- One half of a small toy gearbox. It holds the motor and one end of every shaft; a cover closes it on a flat joint, the datum plane.
- Positions from the axle (rearward, up, in mm): second shaft −5.42, 10.20; first shaft 1.20, 19.66; motor −3.36, 29.45.
- Axle: 3 mm steel, 196 rpm. A wheel hub ends 13 mm from the joint.
- Both gear shafts are fixed 2 mm pins, 18 mm long; the cover's sockets end 14.7 mm beyond the joint.
- Motor: front on the joint, 25 mm long, 20.1 mm round with flats 15.1 mm apart, top and bottom. Tail boss 10 mm; tags 7.2 mm fore and aft of it. The cover centres its nose.
- Cover spigots: 3.8 mm, 1.2 mm long, at 8.5, 9.6 and −14.6, 20, for 2.3 mm screws.
- A 28 mm wheel turns below the motor.
- Tooth forces reach 12 N, when somebody turns the wheels by hand. 100,000 a year.

The gears mesh well only if all seats keep their places, so one core forms the motor's cup and every bore from the joint side. Acetal is the material because the steel axle runs directly in it.

The motor drops into a cup 25.1 mm deep, with 0.4 mm of room round the can at its mouth. Six crush ribs at the bottom squeeze the tail by 0.04 mm each, which takes up the can's tolerance without a tight fit along its whole length. The floor is open for the tail boss and the tags.

The axle's tube ends 12.7 mm from the joint, 0.3 mm short of the wheel hub. Only its outer 3 mm is a bearing, at 3.1 mm; further in it widens. So the bearing lies close to the wheel's load, and only a short bore must be accurate.

The pins sit snugly in blind sockets 3.4 mm deep. Recesses in two pads take the cover's spigots and line up the halves. The main walls are 1.4 mm.

CAD program (FreeCAD, mm):

```python
"""Gearbox case. From the axle, x points to the rear and y up; z = 0 is the joint, and the cover lies on +z."""

import math
import FreeCAD as App
import Part
from FreeCAD import Vector

RIB = 1.1
DRAFT = 0.6  # degrees
PLAY = 0.2  # between mouldings
END_PLAY = 0.3  # of what turns
LEAD_IN = 0.3
CLEAR_D = 2.7
PIN_PRESS_D = 1.98  # snug seats
AXLE_D = 3
AXLE_RUN_D = 3.1
HUB_D, HUB_X = 6.2, 14.5
MODULE, PRESSURE_ANGLE, CENTRE_PLAY, TOOTH_THINNING = 0.5, 20, 0.05, 0.04
TIP_LAND = 0.14
STAGES = [(10, 36, 0.3, -28), (10, 36, 0.3, 35), (9, 34, 0.35, -25)]
SPLIT_X = -1.5
BOX_WALL = 1.4
GEAR_ROOM = 0.7
GEAR_PIN_FROM = -3.4
BOX_SCREWS = [(8.5, 9.6), (-14.6, 20)]  # x, y from the axle
TUBE_D, SPIGOT_D, SPIGOT_L, PAD_D, PAD_T = 5, 3.8, 1.2, 6.4, 3
MOTOR_D = 20.1
MOTOR_FLATS = 15.1
MOTOR_L = 25
MOTOR_TAIL = (10, 2)
MOTOR_TAG_Y = 7.2
MOTOR_PLAY = 0.1
MOTOR_GRIP, MOTOR_RIB_Y, MOTOR_RIB_L = 0.04, 4, 3  # six crush ribs squeeze its tail
SHAFTS = [(0, 0)]  # x, y from the axle: axle, second gear, first gear, motor
for pinion, wheel, _, lean in STAGES:
    centres = MODULE * (pinion + wheel) / 2 + CENTRE_PLAY
    SHAFTS.append((SHAFTS[-1][0] + centres * math.sin(math.radians(lean)), SHAFTS[-1][1] + centres * math.cos(math.radians(lean))))
SIDES = (1, -1)
Z = Vector(0, 0, 1)


def slope(height, angle=DRAFT):
    return abs(height) * math.tan(math.radians(angle))


def peg(d, z0, z1, draft=DRAFT):
    """A round boss or core pin, d across at z0, that narrows toward z1 (widens, if the draft is negative)."""
    return turned([(0, z0), (d / 2, z0), (d / 2 - slope(z1 - z0, draft), z1), (0, z1)])


def bore(d, z0, z1, draft=0.0):
    """A hole from its mouth at z0, with a lead-in, to z1, where it is d across."""
    way, mouth = math.copysign(1, z1 - z0), d / 2 + slope(z1 - z0, draft)
    return turned([(0, z0), (mouth + LEAD_IN, z0), (mouth, z0 + way * LEAD_IN), (d / 2, z1), (0, z1)])


def turned(profile):
    """A solid of revolution about z through the points (r, z)."""
    points = [Vector(r, 0, z) for r, z in profile]
    return Part.Face(Part.makePolygon(points + points[:1])).revolve(Vector(), Z, 360)


def half_tooth(teeth, shift, r):
    """Half the angle that a tooth fills at the radius r."""
    alpha, involute = math.radians(PRESSURE_ANGLE), lambda angle: math.tan(angle) - angle
    base = MODULE * teeth / 2 * math.cos(alpha)
    return (math.pi / 2 + 2 * shift * math.tan(alpha) - TOOTH_THINNING / MODULE) / teeth + involute(alpha) - involute(math.acos(min(base / r, 1)))


def tip_radius(teeth, shift):
    tip = MODULE * (teeth / 2 + 1 + shift)
    while 2 * tip * half_tooth(teeth, shift, tip) < TIP_LAND:
        tip -= 0.005
    return tip


def box_circles():
    """The circles that the gearbox's outline wraps: round the output gear, the second gear, a screw, the motor and the first gear."""
    round_gear = lambda stage: (SHAFTS[stage], tip_radius(STAGES[stage][1], -STAGES[stage][2]) + GEAR_ROOM + BOX_WALL)
    return [round_gear(0), round_gear(1), (BOX_SCREWS[1], PAD_D / 2 + PLAY), (SHAFTS[3], MOTOR_D / 2 + 2 * PLAY + BOX_WALL + PLAY), round_gear(2)]


def box_outline(z, inset=0.0):
    circles = [(Vector(*centre, z), radius - inset) for centre, radius in box_circles()[::-1]]
    normals = []
    for (a, ra), (b, rb) in zip(circles, circles[1:] + circles[:1]):
        turn = App.Rotation(Z, -math.degrees(math.acos((ra - rb) / (b - a).Length)))
        normals.append(turn.multVec((b - a).normalize()))
    edges = []
    for k, (centre, radius) in enumerate(circles):
        before, after, (onward, next_radius) = normals[k - 1], normals[k], circles[(k + 1) % len(circles)]
        middle = (before + after).normalize()
        edges += [
            Part.Arc(centre + before * radius, centre + middle * radius, centre + after * radius).toShape(),
            Part.LineSegment(centre + after * radius, onward + after * next_radius).toShape(),
        ]
    return Part.Wire(edges)


def motor_outline(z, more):
    radius, flat, corner = MOTOR_D / 2 + more, MOTOR_FLATS / 2 + more, 1.5 + more
    y = flat - corner
    x = math.sqrt((radius - corner) ** 2 - y ** 2)
    start = math.atan2(y, x)
    middle = (start + math.pi / 2) / 2
    side = Vector(radius * math.cos(start), radius * math.sin(start), 0)
    bend = Vector(x + corner * math.cos(middle), y + corner * math.sin(middle), 0)
    half = [
        Part.Arc(Vector(side.x, -side.y, 0), Vector(radius, 0, 0), side).toShape(),
        Part.Arc(side, bend, Vector(x, flat, 0)).toShape(),
        Part.LineSegment(Vector(x, flat, 0), Vector(-x, flat, 0)).toShape(),
        Part.Arc(Vector(-x, flat, 0), Vector(-bend.x, bend.y, 0), Vector(-side.x, side.y, 0)).toShape(),
    ]
    outline = Part.Wire(half + [edge.rotated(Vector(), Z, 180) for edge in half])
    return outline.translated(Vector(*SHAFTS[3], z))


def motor_block(z, more):
    """The motor's outline, drawn from the joint to z with draft."""
    return Part.makeLoft([motor_outline(0, more), motor_outline(z, more - slope(z))], True, True)


def motor_ribs(floor):
    """Crush ribs at the bottom of the cup, two on each flat of the can and one on each round side, each with a lead-in."""
    ribs = []
    for turn, along, reach in [(90 * side, y, MOTOR_FLATS / 2) for side in SIDES for y in (MOTOR_RIB_Y, -MOTOR_RIB_Y)] + [(turn, 0, MOTOR_D / 2) for turn in (0, 180)]:
        crest, wall = reach - MOTOR_GRIP, reach + 3 * PLAY
        profile = [(crest, floor), (wall, floor), (wall, floor + 2 * MOTOR_RIB_L), (crest, floor + MOTOR_RIB_L), (crest, floor)]
        face = Part.Face(Part.makePolygon([Vector(x, along - RIB / 2, z) for x, z in profile]))
        ribs.append(face.extrude(Vector(0, RIB, 0)).rotated(Vector(), Z, turn))
    return ribs


def placed(shape, centres):
    return [shape.translated(Vector(*centre, 0)) for centre in centres]


floor, bearing = -MOTOR_L - MOTOR_PLAY, -HUB_X + END_PLAY - SPLIT_X

plate = Part.makeLoft([box_outline(0), box_outline(-BOX_WALL, slope(BOX_WALL, 2))], True, True)
cup = motor_block(floor - BOX_WALL, BOX_WALL + 2 * PLAY)
cup = cup.makeFillet(1.5, [e for e in cup.Edges if e.CenterOfMass.z < floor - BOX_WALL + 0.01])

bosses = [peg(HUB_D, bearing, -BOX_WALL, -DRAFT)]
bosses += placed(peg(TUBE_D, -BOX_WALL, GEAR_PIN_FROM - BOX_WALL), SHAFTS[1:3])
bosses += placed(peg(PAD_D, 0, -PAD_T, 2), BOX_SCREWS)
case = plate.fuse(cup).removeSplitter()
for boss in bosses:
    case = case.fuse(boss).removeSplitter()

holes = placed(bore(SPIGOT_D + 0.1, 0, -SPIGOT_L), BOX_SCREWS)
holes += placed(peg(CLEAR_D, -SPIGOT_L, -PAD_T, 0), BOX_SCREWS)
holes += placed(bore(PIN_PRESS_D, 0, GEAR_PIN_FROM), SHAFTS[1:3])
# The axle runs only in the outer end of its tube
run = AXLE_RUN_D / 2
holes.append(turned([(0, bearing), (run, bearing), (run, bearing + AXLE_D), (run + PLAY, bearing + AXLE_D + 0.5), (run + 2 * PLAY, 0), (0, 0)]))
holes.append(motor_block(floor, 2 * PLAY))
for hole in holes:
    case = case.cut(hole)

for rib in placed(Part.makeCompound(motor_ribs(floor)), SHAFTS[3:])[0].Solids:
    case = case.fuse(rib)
case = case.removeSplitter()

# Openings for the motor's tail and tags
slot_r = 3.6 / 2
slot_x = (2 * MOTOR_TAG_Y + 3) / 2 - slot_r
slot = Part.Wire([
    Part.LineSegment(Vector(-slot_x, -slot_r, 0), Vector(slot_x, -slot_r, 0)).toShape(),
    Part.Arc(Vector(slot_x, -slot_r, 0), Vector(slot_x + slot_r, 0, 0), Vector(slot_x, slot_r, 0)).toShape(),
    Part.LineSegment(Vector(slot_x, slot_r, 0), Vector(-slot_x, slot_r, 0)).toShape(),
    Part.Arc(Vector(-slot_x, slot_r, 0), Vector(-slot_x - slot_r, 0, 0), Vector(-slot_x, -slot_r, 0)).toShape(),
])
for opening in (Part.makeCylinder((MOTOR_TAIL[0] + PLAY) / 2, BOX_WALL), Part.Face(slot).extrude(Vector(0, 0, BOX_WALL))):
    case = case.cut(opening.translated(Vector(*SHAFTS[3], floor - BOX_WALL)))

result = case.removeSplitter()
Part.show(result)
```
